In a peristaltic pump for pesticide, three rollers squeeze two soft tubes against a round track. We need the roller.

It turns freely on a 6 mm steel pin, 26.7 mm from the pump's axis, between two carrier plates 41 mm apart. The carrier's hub fills the middle to a radius of 9 mm. The tubes, 14 mm outside with 2 mm walls, lie side by side, centred 10 mm either side of the roller's middle. The track's radius is 41.9 mm at one tube and 42.1 mm at the other. Each tube must be pinched fully shut, with its two walls pressed 15 to 20% thinner, since the stopped pump also serves as the valve.

The rotor runs at up to 300 rpm with 3 N·m, in a greased case. Eighteen thousand a year, please.

Two tube walls make 4 mm, and 15 to 20% less leaves a gap of 3.2 to 3.4 mm. With the pin at 26.7 mm, a 24 mm roller would reach 38.7 mm and give just that at both tubes, but they push it inward by the 0.05 mm of play that its bore has on the pin. It would then reach 38.65 mm and leave 3.25 and 3.45 mm, so the tube at the wider track would be squeezed by only 14%. The outside is therefore 24.1 mm, and the gaps are 3.2 and 3.4 mm. The roller passes the hub with 5.6 mm to spare.

Acetal runs well on a greased steel pin and is kind to the soft tubes. If one roller takes the whole drive, 3 N·m is 112 N at the pin, only 0.46 MPa over the bore.

The bore is 6.1 mm for a free fit. At 40.4 mm long, the roller spans both tubes and keeps 0.6 mm of end play between the plates. It is a plain sleeve, turned and parted off in one chucking, so that bore and outside run true and the squeeze stays even.

The model, in build123d:

```python
"""Pump roller."""

from build123d import *

CUT = Mode.SUBTRACT
ROLLER_D = 24.1  # makes up for the bore's play on the pin
ROLLER_BORE = 6.1
ROLLER_LENGTH = 40.4


def level(z):
    return Plane.XY.offset(z)


def discs(plane, d, points=((0, 0),)):
    with BuildSketch(plane) as sketch:
        with Locations(*points):
            Circle(d / 2)
    return sketch.sketch


def rim(part, axis=Axis.Z, end=-1):
    """The outer edges of the last (or first) face along an axis."""
    return part.faces().sort_by(axis)[end].outer_wire().edges()


def sleeve(outside, bore, length):
    with BuildPart() as turned:
        extrude(discs(level(0), outside), length)
        chamfer(rim(turned), 0.4)
        extrude(discs(level(0), bore), length, mode=CUT)
    return turned.part


PUMP_ROLLER = (ROLLER_D, ROLLER_BORE, ROLLER_LENGTH)

result = sleeve(*PUMP_ROLLER)
```
